Each occupant of a small aircraft sits in a bucket that holds the cushions and guides the shoulder belts. Datum: the hip point, where the lines of seat and back meet, on the seat's middle plane.

- The cushions' backs follow straight lines from the hip to the knee (475 mm forward, 125 up) and to the shoulder (270 back, 550 up), then to the crown (315 back, 780 up).
- Seat and back cushions are 388 mm wide and start 108 mm from the hip. The head cushion is 230 mm wide.
- Two aluminium side plates, inner faces 200 mm apart, are welded under and behind it.
- Two 44 mm shoulder belts pass through, 60 mm to each side of the middle and 580 mm up the back. Their steel keeper bears behind.
- Sitter of 100 kg, at 16 g forward and 8 g sideways. The lap belt is held by the side plates.
- Stay within 240 mm of the middle plane.
- 50 a year.

A shell curved both ways is stiff while thin, so I draw it from 1.52 mm 5052-H32, which forms well and can be welded to the side plates.

One stroke has to reach seat and back together. The draw direction leans 45° forward, which leaves the seat 30° and the back 71° from it, with no undercut. The hip's corner is cut off 70 mm along each line and rounded to 90 mm, and the shoulder bend to 100 mm, so the sheet isn't drawn into a sharp fold.

Across, a 300 mm flat turns up through 50 mm radii into sides that flare by 14°. They rise to about 72 mm at the thighs and 78 mm at the ribs, to hold the sitter sideways. The shell narrows to 230 mm at the head.

The belts' slots, 62 × 16 mm seen in the draw direction, are cut after drawing, because the sheet moves in the press. The belt loads need a pull test.

By itself the shell is too weak for the shoulder belts. With two fifths of the sitter's load at 16 g they pull with 6.3 kN, which acts 40 mm from the side plates and bends the back with 126 N m; even 200 mm of its height yields at 15 N m. Bare 1.52 mm edges can also cut the webbing. So I ask the side plates' designer for a plate of 6061-T6, 200 × 60 × 12 mm, welded between them behind the slots, to take the keeper. The belts run through 54 × 8 mm slots in that plate, with edges rounded to 3 mm, and the shell's own slots are 8 mm larger each way to stay clear of them. Less its slots and their rounding, the plate sees 104 MPa, and even beside the welds, which soften it, it yields only at about 110. The seat mustn't be used without it.

CAD program (build123d, mm):

```python
"""Seat shell. The solid's origin is the hip point, and its z is the draw direction, 45 degrees forward of upright; SEAT_LINE is upright, but measured from another origin."""

import math
from build123d import *

BALL_R = 900
SEAT_T = 1.52
SEAT_LINE, HIP_CUT, HIP_R, SHOULDER_R = [(290, -150), (-185, -275), (-455, 275), (-500, 505)], 70, 90, 100  # the bucket's face: knee, hip, shoulder, crown
BUCKET_FLAT, BUCKET_R, BUCKET_FLARE, BUCKET_H, BUCKET_LEAN = 300, 50, 14, 84, 45
WINGS = [(0, 485, 12), (0, 435, 48), (0, 335, 72), (0, 200, 62), (0, 95, 42), (1, 95, 42), (1, 200, 68), (1, 310, 78), (1, 450, 60), (1, 570, 22)]  # their rim: which flat, how far along it, how high
HEAD_W, HEAD_CORNER, NECK = 230, 40, [(1, 560), (2, 30)]  # between these two places the shell narrows to the head
BELT_W = 44
SHOULDER_Y, SHOULDER_SLOT, SHOULDER_SLOT_H = 60, 580, 16  # clear of the belts, which bear on the rounded slots of a plate behind the shell
ON_SIDE = Rot(90, 0, 0)
ACROSS = Plane.YZ.location
FAR = BALL_R + 50


def along_seat(k):
    """The place on the face of the bucket's k-th flat: x runs away from the hip, z toward the sitter."""
    a, b = (Vector(x, 0, z) for x, z in (SEAT_LINE[max(k, 1)], SEAT_LINE[k + 1 if k else 0]))
    way = (b - a).normalized()
    return Plane(a, way, Vector(-way.Z, 0, way.X) * (-1 if k else 1)).location


def seat_point(k, along, high=0, frame=Location()):
    return (frame.inverse() * along_seat(k) * Pos(along, 0, high)).position


PAN_END, CROWN_END = math.dist(*SEAT_LINE[:2]), math.dist(*SEAT_LINE[2:])
BUCKET = Pos(seat_point(0, 0)) * Rot(0, BUCKET_LEAN, 0)  # the shell's own frame: it is drawn along z


def seat_path(longer=0):
    """The middle of the bucket's face, drawn in its side view."""
    corners = [seat_point(*at) for at in ((0, PAN_END + longer), (0, HIP_CUT), (1, HIP_CUT), (2, 0), (2, CROWN_END + longer))]
    with BuildLine() as path:
        Polyline(*[(p.X, p.Z) for p in corners])
        for p, radius in zip(corners[1:], (HIP_R, HIP_R, SHOULDER_R)):
            fillet(path.vertices().sort_by_distance((p.X, p.Z))[0], radius)
    return path.wire()


def bucket_section(out):
    """What the bucket holds (out = 0), or that with its wall; y = 0 is the face."""
    lean = math.tan(math.radians(BUCKET_FLARE))
    half = BUCKET_FLAT / 2 + (BUCKET_R + out) * math.tan(math.radians(45 - BUCKET_FLARE / 2))
    with BuildSketch() as section:
        Polygon((-half, -out), (half, -out), *[(side * (half + (BUCKET_H + out) * lean), BUCKET_H) for side in (1, -1)], align=None)
        fillet(section.vertices().group_by(Axis.Y)[0], BUCKET_R + out)
    return section.sketch


def bucket(section, longer):
    """That section along the seat, in the shell's own frame."""
    with BuildPart() as body:
        sweep(along_seat(0) * Pos(PAN_END + longer, 0) * ACROSS * section, ON_SIDE * seat_path(longer))
    return BUCKET.inverse() * body.part


SLOT_X, SLOT_L = seat_point(1, SHOULDER_SLOT, 0, BUCKET).X, BELT_W + SHOULDER_SLOT_H + 2


def shoulder_slots():
    with BuildSketch() as slots:
        with Locations((SLOT_X, SHOULDER_Y), (SLOT_X, -SHOULDER_Y)):
            SlotOverall(SLOT_L, SHOULDER_SLOT_H, rotation=90)
    return slots.sketch


rim = [seat_point(*at, BUCKET) for at in WINGS]
rest = [seat_point(*at, BUCKET) for at in ((2, CROWN_END, WINGS[0][2]), (2, CROWN_END, -HIP_CUT), (1, -HIP_CUT, -HIP_CUT), (0, PAN_END, -HIP_CUT), (0, PAN_END, 0))]
shoulder, neck, crown = (seat_point(*at, 0, BUCKET).X for at in (*NECK, (2, CROWN_END - 2)))
with BuildPart() as shell:
    add(bucket(bucket_section(SEAT_T) - bucket_section(0), HIP_CUT))
    with BuildSketch(Plane.XZ):
        with BuildLine():
            Spline(*[(p.X, p.Z) for p in rim])
            Polyline(*[(p.X, p.Z) for p in (rim[-1], *rest, rim[0])])
        make_face()
    extrude(amount=BUCKET_FLAT, both=True, mode=Mode.INTERSECT)
    with BuildSketch() as plan:
        half = [(FAR, BUCKET_FLAT / 2 + BUCKET_R + 15), (shoulder, BUCKET_FLAT / 2 + BUCKET_R + 15), (neck, HEAD_W / 2), (crown, HEAD_W / 2)]
        Polygon(*half, *[(x, -y) for x, y in reversed(half)], align=None)
        fillet(plan.vertices().filter_by_position(Axis.X, crown - 1, neck + 1), HEAD_CORNER)
        add(shoulder_slots(), mode=Mode.SUBTRACT)
    extrude(amount=FAR, both=True, mode=Mode.INTERSECT)

result = shell.part
```
